Twelve of these carry a filled bag in a palletizing gripper, six on each side: 2,400 a year.

- They reach under the bag between 50 mm rollers at 75 mm pitch.
- Held in a bar 30 mm wide and 40 mm high, in a 12.1 mm hole through its height. A 4 mm spring pin crosses the hole 11 mm above the bar's centre, in the plane in which the jaw swings. Datum: the bar's centre.
- With the jaw shut, the bar's centre is 300 mm from the gripper's middle. The hole leans 23° from plumb, lower end toward the bag.
- The bag's underside lies at least 160 mm below the datum. Stay 30 mm short of the middle.
- The bag must not slide off inward.
- Worst load: 250 N down at the tip.
- Cement and fertiliser dust; fingers get bent and are replaced singly.

A 12 mm rod fits the hole and has 6.5 mm on each side between the rollers.

From the bar's centre the shank runs 185 mm down, then bends by 72° into a tine 160 mm long. With the hole leaning 23°, a bend of 67° would lie level; the extra 5° makes the tine rise toward its tip, so the bag settles back against the shanks. The tip ends about 45 mm from the middle.

With 250 N at the tip, the rod sees about 62 N m where it leaves the bar, 248 mm away. That is 365 MPa, about where soft 420 begins to stay bent. So the rod is bent soft, at two diameters' radius, and then hardened to 46 HRC, which leaves a wide margin. Passivated stainless resists fertiliser better than plain steel.

The cross hole lies 9 mm below the upper end, inside the bar, away from the highest bending. One pin knocked out frees one finger.

The part in build123d (millimetres):

```python
"""Finger. Cross-pinned at its upper end; the tine points to -x."""

import math
from collections import namedtuple
from build123d import *

JAW_X = 308
JAW_Z = -173
JAW_STROKE = 100
BAR_H = 40
FINGER_PIN = 4
FINGER_PIN_Y = 11
FINGER_D = 12
FINGER_DROP = 185
FINGER_TINE = 160
FINGER_BEND = 24
FINGER_LEAN = 28
LEVER_L = 60
TINE_RISE = 5
TOGGLE_X, TOGGLE_Z, TOGGLE_ARM, TOGGLE_OPEN, TOGGLE_THROW, TOGGLE_SPREAD = 232, -120, 72, 45, 42, 125
TOGGLE_LINK_L = 46
TRUNNION_X = 395
TRUNNION_Z = -70
X = Vector(1, 0, 0)
Y = Vector(0, 1, 0)
Drilling = namedtuple("Drilling", "at along d depth m thread pitch ream", defaults=(0, 0, 0, False))


def facing(at, way):
    """The plane through `at` that looks along `way`, with its x as near to forward as it can be."""
    way = Vector(way).normalized()
    x_dir = X - way * way.X if abs(way.X) < 0.9 else Y - way * way.Y
    return Plane(Vector(at), x_dir=x_dir, z_dir=way)


def polar(length, angle):
    return X.rotate(Axis.Z, angle) * length


def slant(way):
    return math.degrees(math.atan2(way.Y, way.X))


def apex(a, from_a, b, from_b):
    """The point at these distances from a and b, to the left of the line from a to b."""
    base = (b - a).length
    return a + polar(from_a, slant(b - a) + math.degrees(math.acos((from_a ** 2 + base ** 2 - from_b ** 2) / (2 * from_a * base))))


def drilled(face, points, d, depth, ream=False):
    return [Drilling(face.from_local_coords(p), -face.z_dir, d, depth, ream=ream) for p in points]


def turned(profile, at=Plane.XY):
    """A solid of revolution about the z of `at`, through (radius, z) corners."""
    corners = [p for p, q in zip(profile, profile[1:] + profile[:1]) if math.dist(p, q) > 1e-6]
    return Solid.revolve(Face(Wire.make_polygon([at.from_local_coords((r, 0, z)) for r, z in corners])), 360, Axis(at.origin, at.z_dir))


def cut(*solids):
    add(list(solids), mode=Mode.SUBTRACT)


def drill(holes):
    """Drills the piece that is being built; threads are plain, at their major diameter."""
    cut(*(turned([(0, 0), (max(h.m, h.d) / 2, 0), (max(h.m, h.d) / 2, h.thread), (h.d / 2, h.thread), (h.d / 2, h.depth), (0, h.depth + 0.3 * h.d)], facing(h.at, h.along)) for h in every(holes)))


def every(holes):
    return [h for group in holes.values() for h in group] if isinstance(holes, dict) else holes


JAW_AT, TOGGLE_AT, TRUNNION_AT = Vector(JAW_X, JAW_Z), Vector(TOGGLE_X, TOGGLE_Z), Vector(TRUNNION_X, TRUNNION_Z)
TOGGLE_EYES = [Vector(), polar(TOGGLE_ARM, TOGGLE_OPEN), polar(TOGGLE_THROW, TOGGLE_OPEN - TOGGLE_SPREAD)]  # pivot, clevis, knee
CLEVIS = TOGGLE_AT + TOGGLE_EYES[1] - TRUNNION_AT
TOGGLE_SWING = slant(apex(TOGGLE_AT, TOGGLE_ARM, TRUNNION_AT, CLEVIS.length + JAW_STROKE) - TOGGLE_AT) - TOGGLE_OPEN
KNEE, KNEE_SHUT = (TOGGLE_AT + TOGGLE_EYES[2].rotate(Axis.Z, turn) for turn in (0, TOGGLE_SWING))
LEVER_TIP, LEVER_SHUT = (apex(knee, TOGGLE_LINK_L, JAW_AT, LEVER_L) - JAW_AT for knee in (KNEE, KNEE_SHUT))
JAW_SWING = slant(LEVER_TIP) - slant(LEVER_SHUT)  # 51 degrees, from one end of the cylinder to the other; the tines then rise a little toward their tips
FINGER_ANGLE = round(90 + FINGER_LEAN - JAW_SWING + TINE_RISE)
FINGER_HOLE = drilled(facing((FINGER_D / 2, FINGER_PIN_Y, 0), X), [(0, 0)], FINGER_PIN, FINGER_D + 1)

with BuildPart() as finger:
    with BuildLine():
        shank = Line((0, BAR_H / 2), (0, -FINGER_DROP))
        knee = JernArc(shank @ 1, shank % 1, FINGER_BEND, -FINGER_ANGLE)
        Line(knee @ 1, knee @ 1 + (knee % 1) * FINGER_TINE)
    with BuildSketch(Plane.XZ.offset(-BAR_H / 2)):
        Circle(FINGER_D / 2)
    sweep()
    drill(FINGER_HOLE)

result = finger.part
```
